This is one of two fixed uprights in the two-stage lift mast of a pallet stacker, 400 a year, used indoors. Two rollers of the rising upright beside it, 88.4 mm in diameter, run inside it. Measured from that upright's web, each roller lies between 2 and 26 mm and its side thrust wheel reaches 28.1 mm; the truck's leg, which joins the fixed upright, has its flank at 3 mm. The foot is 19 mm above the floor, and the rising stage's cap rests with its underside at 2,131 mm. Cross ties in front and the fork carriage behind leave 126 mm. At full lift the rollers stand at 1,583 and 2,058 mm and press with 9.7 kN each, in opposite directions.

The rollers need two parallel tracks and a web for the thrust wheel, which is a channel. Rolled S355 mast channel has these faces ready, so the part is only sawn to 2,109 mm. That leaves 3 mm under the cap and keeps the upper roller fully inside at full lift.

The section is 120.65 deep with walls of 15.875. Its opening of 88.9 gives the rollers 0.5 mm of play. Flanges 41.275 long, with their tips on the leg's flank, put the web's inner face at 28.4, which leaves the thrust wheel 0.3 mm.

The roller couple is 9.7 kN x 475 mm = 4.6 kN m. With a section modulus of 75,500 mm³ the stress is 61 MPa. The upright has no holes; ties and leg are welded to it.

CAD program (FreeCAD, mm):

```python
"""Outer upright, the fixed one. Origin: the middle of its web's outer face, at the foot, 19 mm above the floor.

y runs to the flange tips, which lie 3 mm from the rising upright's web; z is up.
"""

import FreeCAD as App
import Part
from FreeCAD import Vector

T19 = 19.05
LEG_Z = 19
MAST_TOP = 2150
RAIL_D, RAIL_FLANGE, RAIL_WALL, RAIL_GAP = 120.65, 41.275, 15.875, 3
INNER_Z = (112, MAST_TOP - T19)
OUTER_Z = (LEG_Z, INNER_Z[1] - RAIL_GAP)
length = OUTER_Z[1] - OUTER_Z[0]

rail = Part.makeBox(RAIL_D, RAIL_FLANGE, length, Vector(-RAIL_D / 2, 0, 0))
channel_width = RAIL_D - 2 * RAIL_WALL
channel = Part.makeBox(channel_width, RAIL_FLANGE, length, Vector(-channel_width / 2, RAIL_WALL, 0))
rail = rail.cut(channel)

result = rail
Part.show(result)
```
